An automaton bird turns on its post while the carriage that holds it can fold through 90°. This part turns the bird, and lies on the folding axis. Take x along that axis, with the post at x = 0.
- The post has 12 teeth of module 0.3, 20°, profile shift +0.3. Its axis is 2.59 mm from the folding axis, and its tooth tips reach to 0.40 mm from it.
- The carriage's trunnions are hollow, with 2.00 mm bores from x = -10.9 to -2.7 and from 2.7 to 14.2. They are the only guides.
- From the setting given here the part slides 4.7 mm toward -x and 0.35 mm toward +x.
- At x = -12.5 its end enters a driving spool, 1.15 mm deep, in a 2.00 mm hole.
- The load is about 0.6 N. 120 a year.

Since the guides are round bores on the folding axis, the rack is a round rod with its teeth cut into it. Nothing stands outside the 1.96 mm diameter, so toothed lengths slide through the same bores, with 0.04 mm of play. The mesh keeps the rod from turning in the carriage, and the two fold together.

Steel C45 is stiff at this size and wears well against the post. The rod is 21.5 mm long, from the spool to x = 9. Slid fully left it still has 1.5 mm in the far bore.

Twelve gaps are milled at a pitch of 0.94 mm. They reach about 2.5 mm past the contact point at both ends of travel, so the post never meets an uncut part. The pitch line lies 0.7 mm from the rod's axis and the gap floors at 0.325 mm, which clears the post's tips by 0.07 mm and leaves a core 1.3 mm high.

CAD program (CadQuery, mm):

```python
"""Rack."""

import math
import cadquery as cq

PIVOT = 2
RUN = 0.04
BACKLASH = 0.06
RACK_MODULE = 0.3
RACK_LINE = 0.7
RACK_X = (-12.5, 9)
RACK_GAPS = range(-3, 9)
SHAFT = PIVOT - RUN


pitch, root, lean = math.pi * RACK_MODULE, RACK_LINE - 1.25 * RACK_MODULE, math.tan(math.radians(20))
half = lambda y: pitch / 4 + BACKLASH / 4 + (y - RACK_LINE) * lean

gaps = cq.Workplane("XY")
for k in RACK_GAPS:
    gaps = gaps.polyline(
        [(k * pitch + side * half(y), y) for side, y in ((-1, root), (1, root), (1, 1.1), (-1, 1.1))]
    ).close()
gaps = gaps.extrude(PIVOT, both=True)

rack = (
    cq.Workplane("YZ", origin=(RACK_X[0], 0, 0))
    .circle(SHAFT / 2)
    .extrude(RACK_X[1] - RACK_X[0])
    .cut(gaps)
)

result = rack
```
